- Closes a drone's motor pod from below and cools the speed controller inside.
- Datum: rotor axis at the pod's lower rim; x outward, z up.
- Pod rim: 64 mm wide, square end at x = −55, round end of 41 mm radius about the axis. M3 threads face down at x = −49 and 24, y = ±26. Beyond the square end the pod's collar reaches 4.5 mm below the rim, with a face at x = −55 that is 25 mm wide.
- Speed controller: 56 x 38 mm base centred at x = −11, taped on with thermal tape. It takes up to 55 A at 44 V.
- On rear pods a 24 mm round socket for a spray rod bolts on below, centred at x = 27, by two M4 screws at y = ±8. An 8 mm spray hose runs into it from inboard, under the cover, with its top at z = −9.5.
- Rotor downwash outside; spray and rinsing water get in and must drain.
- 1,200 a year, all alike.

The cover is a lid and a heat sink in one, so it is milled from 6061-T6, which conducts heat well. The plate is 4 mm thick and follows the pod's rim, except that its square end is set back by 0.3 mm, to x = −54.7. Flush with the rim, that end would meet the face of the pod's collar with no gap, and only the screws' 0.2 mm of play could take up errors in milling.

Eight fins, 1.6 mm thick, 4 mm high and 60 mm long, stand below the controller. Their flanks add 8 x 2 x 60 x 4 = 3,840 mm², about two thirds of the plate's own area. Whether that is enough at full current has to be tested.

The fins stop at x = 11.8, so the rod socket, which begins at x = 15, has a flat seat. Its two holes are in every cover, so front and rear pods share one piece. A 3 mm hole at x = −46, clear of the controller, lets water out. Fins, outline and holes are cut from one side; the piece is then turned over and faced to thickness.

The part in build123d (millimetres):

```python
"""Pod cover."""

import math
from collections import namedtuple
from build123d import *

PITCH = {3: 0.5, 4: 0.7, 5: 0.8}
CLEAR = {3: 3.4, 4: 4.5, 5: 5.5}
SINK_D, SINK_ANGLE = 8.5, 120  # countersink for a flush rivet; this part has none
POD_RADIUS = 41
POD_W = 64
POD_BACK = -55
POD_CORNER = 3
COLLAR_GAP = 0.3  # between the plate's square end and the face of the pod's collar
WEEP_X, WEEP_D = -46, 3
COVER_T, COVER_SCREWS = 4, [(x, y) for x in (-49, 24) for y in (-26, 26)]
FINS, FIN_X, FIN_STEP, FIN_T, FIN_H, FIN_L = 8, -24, 5, 1.6, 4, 60
ROD_X = 27
ROD_SCREW_Y = 8
UP, DOWN = (Align.CENTER, Align.CENTER, Align.MIN), (Align.CENTER, Align.CENTER, Align.MAX)
NZ = (0, 0, -1)
Bore = namedtuple("Bore", "at way d depth kind", defaults=["plain"])  # kind: plain, sunk (for a flush rivet), tapped (through) or blind (tapped)


def tan(degrees):
    return math.tan(math.radians(degrees))


def sink_depth(d):
    """How far down a flush rivet's countersink has narrowed to a diameter."""
    return (SINK_D - d) / 2 / tan(SINK_ANGLE / 2)


def drill(holes):
    """Cuts holes into the part being built; under a blind thread the tap drill runs on three pitches."""
    for at, way, d, depth, kind in holes:
        with Locations(Plane(at, z_dir=way)):
            Cylinder(d / 2, depth, align=UP, mode=Mode.SUBTRACT)
            if kind == "blind":
                Cylinder((d - PITCH[d]) / 2, depth + 3 * PITCH[d], align=UP, mode=Mode.SUBTRACT)
            if kind == "sunk":
                Cone(SINK_D / 2, d / 2, sink_depth(d), align=UP, mode=Mode.SUBTRACT)


def pod_outline(less=0, back=POD_BACK):
    with BuildSketch() as outline:
        Circle(POD_RADIUS - less)
        Rectangle(-back - less, 2 * POD_RADIUS, align=(Align.MAX, Align.CENTER))
        Rectangle(-4 * POD_BACK, POD_W - 2 * less, mode=Mode.INTERSECT)
        if not less:
            fillet(outline.vertices().group_by(Axis.X)[0], POD_CORNER)
    return outline.sketch


FIN_XS = [FIN_X + k * FIN_STEP for k in range(FINS)]

with BuildPart() as cover:
    extrude(pod_outline(back=POD_BACK + COLLAR_GAP), amount=-COVER_T)
    with Locations(*[(x, 0, -COVER_T) for x in FIN_XS]):
        Box(FIN_T, FIN_L, FIN_H, align=DOWN)
    drill([Bore((x, y, 0), NZ, CLEAR[3], COVER_T) for x, y in COVER_SCREWS])
    drill([Bore((ROD_X, side * ROD_SCREW_Y, 0), NZ, CLEAR[4], COVER_T) for side in (-1, 1)])  # these take the drop rod on the rear pods
    drill([Bore((WEEP_X, 0, 0), NZ, WEEP_D, COVER_T)])

result = cover.part
```
